- One of two upright cheeks of a manipulator's turning head. Between them swing two lifting links and an air cylinder.
- Datum: the lower link's pin; x to the rear, z up. The cheeks' inner faces are 280 apart, and the cylinder's caps fill 270 of that.
- 40 mm pins at (0, 0), (0, 240) and, for the cylinder's foot, (−555, −820).
- The cheek stands on a base at z −643, which runs from x −140 to 140.
- A sheet cover stands 25 outside, held by M6 standoffs at (±83, ±41) and (95, 240). Above z −388 its folded rear edge leaves x up to 141; its top is at z 347.
- The head turns over a fixed brake disc of 410, centred on x = 0, with its top at z −780.
- Load per cheek: 16.5 kN from the cylinder, 42 to 45° upward to the rear; up to 30 kN at the lower pin.
- One cheek also carries the foot of the second lift brake's upright rod, on a stud of 70 welded to its outer face at (−265, −556): up to 20 kN downward, 35 outside the cheek.
- 120 a year.

Three pins in one plane, one of them far forward and below the base, suggest a single flat plate per side. A separate bracket would put a joint in the cylinder's path. The plate is 10 mm S355, cut by laser.

The body is 280 wide and rises from the base to z 337, inside the cover. In front a bracket runs down to the foot pin. It grows from a nose of radius 60 to a root 315 high. The cylinder's line of pull passes through that root, so the cylinder loads the bracket mostly along its length. The brake rod loads its cheek across: 20 kN, 125 in front of the root, bend the bracket with 2.5 kN m, or 15 MPa at the root. Being 40 off the plate's middle, they also twist it with 0.8 kN m, or about 90 MPa of shear. S355 carries both. Its lower edge stays above the brake disc.

At the lower pin, 30 kN on 40 × 10 mm presses with 75 MPa. The pin holes are left out of the laser cut and bored through both cheeks once the head is welded, so that the pins line up. Five M6 threads take the standoffs. A window of 150 × 200 lies below the lower pin.

CAD program (CadQuery, mm):

```python
"""Head side. Drawn flat about the lower pivot, x to the rear and y up (the brief's z); the bracket in front carries the cylinder's foot.

PIVOT_Z, HEAD_Z, HEAD_TOP, NOSE_ROOT_Z and the second figures of ANCHOR, NOSE_KNEE and SIDE_WINDOW are heights above the pedestal's foot.
"""

import math
import cadquery as cq

PIVOT_Z = 2628
PIVOT_GAP = 240
HEAD_Z = 1985
HEAD_TOP = 2965
HEAD_HALF = 140
SIDE_T = 10
ANCHOR, NOSE_R, NOSE_ROOT_Z, NOSE_KNEE = (-555, 1808), 60, 2300, (-522, 1946)  # the cylinder's foot pin and the bracket round it
SIDE_WINDOW = (0, 2410, 150, 200)  # under the cover
COVER_SCREWS = [(-83, -41), (83, -41), (-83, 41), (83, 41), (95, PIVOT_GAP)]  # from the lower pivot
PIN_D = 40


def tangent(point, centre, radius, side):
    """Where a line from the point touches the circle."""
    dx, dy = point[0] - centre[0], point[1] - centre[1]
    angle = math.atan2(dy, dx) + side * math.acos(radius / math.hypot(dx, dy))
    return centre[0] + radius * math.cos(angle), centre[1] + radius * math.sin(angle)


foot, top, nose = HEAD_Z - PIVOT_Z, HEAD_TOP - PIVOT_Z, (ANCHOR[0], ANCHOR[1] - PIVOT_Z)
knee, heel = (NOSE_KNEE[0], NOSE_KNEE[1] - PIVOT_Z), (-HEAD_HALF, foot)
nose_root = (-HEAD_HALF, NOSE_ROOT_Z - PIVOT_Z)

window = (
    cq.Workplane("XY", origin=(SIDE_WINDOW[0], SIDE_WINDOW[1] - PIVOT_Z, 0))
    .rect(*SIDE_WINDOW[2:])
    .extrude(SIDE_T)
    .edges("|Z")
    .fillet(50)
)

result = (
    cq.Workplane("XY")
    .moveTo(*heel)
    .lineTo(HEAD_HALF, foot)
    .lineTo(HEAD_HALF, top)
    .lineTo(-HEAD_HALF, top)
    .lineTo(*nose_root)
    .lineTo(*knee)
    .lineTo(*tangent(knee, nose, NOSE_R, 1))
    .tangentArcPoint(tangent(heel, nose, NOSE_R, -1), relative=False)
    .close()
    .extrude(SIDE_T)
    .edges("|Z and >Y")
    .fillet(40)
    .edges(cq.selectors.NearestToPointSelector((*nose_root, SIDE_T / 2)))
    .fillet(30)
    .cut(window)
    .faces(">Z")
    .workplane(origin=(0, 0, SIDE_T))
    .pushPoints([(0, 0), (0, PIVOT_GAP), nose])
    .hole(PIN_D)
    .faces(">Z")
    .workplane(origin=(0, 0, SIDE_T))
    .pushPoints(COVER_SCREWS)
    .hole(6)
)
```
